This ring joins a robot's rolling forearm to its reducer. z = 0 is the reducer's output face, z points to the forearm.

- Output: 97 mm across, hollow to 44.4 mm, twelve M5 threads on a 72 mm circle. Oil inside must not escape.
- Fixed parts round it: housing 115 mm across up to z = −4; screw heads on a 132 mm circle and a 160 mm barrel up to z = −9.
- Forearm: face at z = 16, centring bore 96 mm and 5 mm deep, eight M8 screws on a 128 mm circle, a 6 mm dowel on that circle between two of them.
- A steel cable tube, 32.08 mm across, is pressed in; its collar rests at z = 20.
- A fixed pin ends at z = −5 beside the rim: give it a zero mark. At zero the pin stands on +y and the dowel on +x.
- Loads: 216 N m of twist; 1.8 kN m of bending in a crash.
- 400 a year.

Two bolt circles on one axis make this a turned part, and 6061 keeps weight off the elbow. A 97 mm recess centres it on the output, and a 95.96 mm spigot centres the forearm.

The M5 heads are sunk 8 mm, below the spigot's end. In a crash the worst of them is pulled with 4 × 1,800/(12 × 0.072) = 8.3 kN.

Outside the housing the ring reaches back to z = −8, 1 mm short of the fixed parts. This makes it 24 mm thick under the M8 circle, so threads 15 mm deep end blind. The skirt also covers the gap round the bearing housing.

A step 55 mm across and 1.15 mm deep holds an O-ring on the output's face. The tube's press fit closes the middle. A 3 mm drilled mark on the 154 mm waist lies just ahead of the zero pin's end.

The part in CadQuery (millimetres):

```python
"""Forearm adapter."""

import math
import cadquery as cq

LEAD = 0.8  # lead-in of bores and spigots
PLAY = 0.04  # comes off a spigot that slides into its bore
GRIP = 0.02  # comes off a reamed or bored hole that holds a pin or a bearing
POINT = 140  # drill point
PITCH = {3: 0.5, 4: 0.7, 5: 0.8, 6: 1, 8: 1.25, 10: 1.5}
TAP_DRILL = {3: 2.5, 4: 3.3, 5: 4.2, 6: 5, 8: 6.8, 10: 8.5}
CLEARANCE = {3: 3.4, 4: 4.5, 5: 5.5, 6: 6.6, 8: 9, 10: 11}

FACE_RING_CORD, FACE_RING_STEP = 1.5, (2, 1.15)  # O-rings between flat faces; their step or groove: wide, deep
MARK = 3  # zero marks are drilled so wide and deep
DOWEL_D = 6
DOWEL_LENGTH = 16

# Strain wave unit of size 32
WAVE_FRONT_D = 115
WAVE_OUTPUT = (97, 25)  # across, high
WAVE_OUTPUT_SCREWS = (72, 12, 5)  # circle, count, thread

SEAT_4_X = 209
OUTPUT_4_X = SEAT_4_X + WAVE_OUTPUT[1]
FOREARM_X = 250
ADAPTER_D, ADAPTER_WAIST_D, ADAPTER_REAR, ADAPTER_STEP, ADAPTER_SPIGOT = 160, 154, -8, 3, (96, 4)
ADAPTER_THICK = FOREARM_X - OUTPUT_4_X
TUBE_SEAT = 32
SCALLOPS = 8
ROOT_CIRCLE = 128
ADAPTER_RING = 52


def adapter_profile():
    """z = 0 bears on the output of reducer 4."""
    r, waist, spigot, top = ADAPTER_D / 2, ADAPTER_WAIST_D / 2, (ADAPTER_SPIGOT[0] - PLAY) / 2, ADAPTER_THICK + ADAPTER_SPIGOT[1]
    seat, clear, tube = WAVE_OUTPUT[0] / 2, WAVE_FRONT_D / 2 + 1, TUBE_SEAT / 2
    step, deep = ADAPTER_RING / 2 + FACE_RING_CORD, FACE_RING_STEP[1]
    return [(clear, ADAPTER_REAR), (waist - 0.5, ADAPTER_REAR), (waist, ADAPTER_REAR + 0.5), (waist, ADAPTER_STEP), (r - 0.5, ADAPTER_STEP), (r, ADAPTER_STEP + 0.5), (r, ADAPTER_THICK - 0.5), (r - 0.5, ADAPTER_THICK),
            (spigot, ADAPTER_THICK), (spigot, top - LEAD), (spigot - LEAD, top), (tube + LEAD, top), (tube, top - LEAD), (tube, deep), (step, deep), (step, 0), (seat, 0), (seat, LEAD - 3), (seat + LEAD, -3), (clear, -3)]


def turned(profile):
    """Revolves a profile (radius, height) about the z axis."""
    return cq.Workplane("XZ").polyline(profile).close().revolve(360, (0, 0, 0), (0, 1, 0))


def drill(places, d, depth, pilot_d, pilot_depth):
    """Blind holes, finished to d and depth, over a pilot hole with a drill point."""
    tip = pilot_d / 2 / math.tan(math.radians(POINT / 2))
    profile = [(0, 0), (d / 2, 0), (d / 2, -depth), (pilot_d / 2, -depth), (pilot_d / 2, -pilot_depth), (0, -pilot_depth - tip)]
    tool = turned(list(dict.fromkeys(profile))).val()
    return places.eachpoint(lambda loc: tool.moved(loc), True)


top_face = cq.Workplane("XY", origin=(0, 0, ADAPTER_THICK + ADAPTER_SPIGOT[1]))
tube_face = cq.Workplane("XY", origin=(0, 0, ADAPTER_THICK))
mark_face = cq.Workplane(cq.Plane((0, ADAPTER_WAIST_D / 2, (ADAPTER_REAR + ADAPTER_STEP) / 2), (1, 0, 0), (0, 1, 0)))

circle, count, thread = WAVE_OUTPUT_SCREWS
adapter = (
    turned(adapter_profile())
    .copyWorkplane(top_face)
    .polarArray(circle / 2, 180 / count, 360, count)
    .cboreHole(CLEARANCE[thread], 10, 8)
)

threads = tube_face.polarArray(ROOT_CIRCLE / 2, 180 / SCALLOPS, 360, SCALLOPS)
adapter = adapter.cut(drill(threads, 8, 15, TAP_DRILL[8], 15 + 3 * PITCH[8]))

dowel = tube_face.pushPoints([(ROOT_CIRCLE / 2, 0)])
adapter = adapter.cut(drill(dowel, DOWEL_D - GRIP, DOWEL_LENGTH / 2, DOWEL_D - 0.2, DOWEL_LENGTH / 2 + 1))

# just ahead of the zero pin's end
adapter = adapter.cut(drill(mark_face.pushPoints([(0, 0)]), MARK, MARK, MARK, MARK))

result = adapter
```
